- Removable top of a 500 × 500 mm steel box; it also carries a 3.7 kg television.
- Datum: centre of the box, x to the right, y to the rear.
- Rests on the box's rim, about 4.5 mm wide, and on four corner tabs with M8 threads at (±230, ±230).
- Television feet: M5 screws at x ±76, y 50 and −70.
- Someone may shove the television with 200 N along y, 229 mm above the lid.
- Aerial with an M6 bush at (56, 20).
- A 7 mm lead passes at (0, −195) in a rubber grommet with a 12 mm neck, and is clipped below by an M4 screw at (216, −181).
- One fitter slides it back on the rim to unplug the television's and the aerial's leads, then lifts it off, television and all. Indoors. One a year.

The shove is the lid's worst load. 200 N at 229 mm is 46 N m, and over feet 120 mm apart that pulls up about 190 N at each of two screws. I choose 2 mm S235 sheet. It weighs 3.9 kg, so with the television the fitter lifts about 7.6 kg. How far it flexes under the shove is to be tested.

The lid is a flat laser-cut square, flush with the box at 500 mm, with 2 mm corner radii. Turned-down edges would have to pass outside the walls and would stop it sliding on the rim while the leads are unplugged.

The corner holes are 9 mm, so the M8 screws find threads in a welded box. The feet get 5.5 mm, the clip 4.5 mm, the aerial 6.6 mm and the grommet 12 mm. It is painted.

The part in CadQuery (millimetres):

```python
"""Lid."""

import cadquery as cq

CLEARANCE = {3: 3.4, 4: 4.5, 5: 5.5, 6: 6.6, 8: 9, 12: 13.5}  # ISO 273, medium


def grid(xs, ys):
    return [(x, y) for x in xs for y in ys]


def both(size):
    return -size / 2, size / 2


BOX = 500
LID_T = 2
LID_PITCH, LID_R = 460, 2
LID_SCREWS = grid(both(LID_PITCH), both(LID_PITCH))
GROMMET = (0, -195)
GROMMET_HOLE = 12
LID_CLIP = (216, -181)
AERIAL = (56, 20)
AERIAL_HOLE = 6.6
TV_Y = -10
TV_FOOT_SCREWS = grid(both(152), both(120))
TV_FEET = [(x, y + TV_Y) for x, y in TV_FOOT_SCREWS]

lid = (
    cq.Workplane("XY")
    .box(BOX, BOX, LID_T, centered=(True, True, False))
    .edges("|Z")
    .fillet(LID_R)
    .faces(">Z")
    .workplane(origin=(0, 0, 0))
)
for points, d in ((LID_SCREWS, CLEARANCE[8]), (TV_FEET, CLEARANCE[5]), ([LID_CLIP], CLEARANCE[4]), ([GROMMET], GROMMET_HOLE), ([AERIAL], AERIAL_HOLE)):
    lid = lid.pushPoints(points).hole(d)

result = lid
```
